At each end of a toy's battery bay, two neighbouring AAA cells must be joined, plus to minus. The current is up to 1 A. Each toy takes two of these, so 200,000 a year.

Datum: the middle cell's axis on the bay's end wall; x toward the other cell, y toward the bay's floor. The other cell is at x = 10.7 and the floor at y = 5.3. Moulded guides at x = −4.8 and x = 14.1 have lips that leave a 0.4 mm gap above the wall; the lips' tops are 1.45 mm above it. A rib from x = 4.8 to 5.9 stands up from the floor as far as y = 0.6. From x = 11.9 outward the floor rounds into the bay's side wall with a radius of 4.4 mm, and the part must clear this corner. The housing's seam runs through x = 0, and the part must not push the halves apart.

It slides in from the front and stays put without screws. One pole needs a coil spring soldered on. A cell put in backwards must not make contact; a proper plus pole stands out at least 0.8 mm.

A flat strip does this: 0.3 mm steel, stamped, then nickel plated so that it solders and doesn't rust. Over the 10.7 mm between the cells its resistance is about 1 mΩ, nothing at 1 A.

It is 8.6 mm high and slides under the guides' lips. A slit 1.5 mm wide lets it straddle the rib. Two barbs hold it, one biting 0.2 mm into the rib and one into the outer guide. Both stand in the same housing half, so the grip never pushes on the seam. At the other end 0.2 mm is left free.

Each pole has a dimple 0.7 mm high. Its top lies about 0.4 mm below the lips: a plus pole of 0.8 mm reaches it, while the flat end of a reversed cell is held off it by the lips. At the minus pole the same dimple centres the spring for soldering, so one punch shape serves both.

The part in CadQuery (millimetres):

```python
"""Bridge contact. Origin: the middle cell's axis on the bay's end wall. y points to the bay's floor and z to the cells; x points away from the other cell, which is at x = -10.7 here."""

import cadquery as cq

CELL_PITCH = 10.7
CELL_Y = -18.5
BAY_FLOOR = -13.2
GUIDE_T = 1.1
GUIDE_X = 14.1
CONTACT_T, CONTACT_H, BARB, BARB_BITE, SLIT_END = 0.3, 8.6, 0.4, 0.2, 0.4
DIMPLE_D, DIMPLE_H = 1.6, 0.7  # lies 0.4 below the guides' lips: the plus pole of IEC LR03 (0.8 high) reaches it, a reversed cell doesn't

CONTACT_REAR = BAY_FLOOR - CELL_Y - 0.05
CONTACT_FRONT = CONTACT_REAR - CONTACT_H


def barbed_edges():
    """The edges by which a contact grips between two guides: the outer from front to rear, the inner from rear to the barb's heel. y = 0 is the cells' axis."""
    inner, outer = (CELL_PITCH + GUIDE_T) / 2 + BARB - BARB_BITE, GUIDE_X - BARB + BARB_BITE
    return ([(outer, CONTACT_FRONT), (outer, 1.4), (outer + BARB, 1.6), (outer, 2.6), (outer, CONTACT_REAR - 1.3), (outer - 1.6, CONTACT_REAR)],
            [(inner + 1, CONTACT_REAR), (inner, CONTACT_REAR - 1), (inner, 2.6), (inner - BARB, 1.6), (inner, 1.4)])


def bridge_corners():
    outer, inner = barbed_edges()
    edge = (CELL_PITCH - GUIDE_T) / 2 - 0.2
    middle = [(inner[-1][0], SLIT_END), (edge, SLIT_END), (edge, CONTACT_REAR), (1 - edge, CONTACT_REAR), (-edge, CONTACT_REAR - 1), (-edge, CONTACT_FRONT)]
    return [(-x, y) for x, y in reversed(outer + inner + middle)]


BRIDGE_POLES = [(0, 0), (-CELL_PITCH, 0)]


def contact(corners, poles):
    """A dimple at each pole meets a cell's plus, or centres a spring."""
    cone = cq.Solid.makeCone(DIMPLE_D / 2 + DIMPLE_H, DIMPLE_D / 2, DIMPLE_H)
    dimples = cq.Workplane("XY").pushPoints(poles).eachpoint(lambda loc: cone.moved(loc))
    return (
        cq.Workplane("XY")
        .polyline(corners)
        .close()
        .extrude(CONTACT_T)
        .union(dimples.translate((0, 0, CONTACT_T)))
        .cut(dimples)
    )


result = contact(bridge_corners(), BRIDGE_POLES)
```
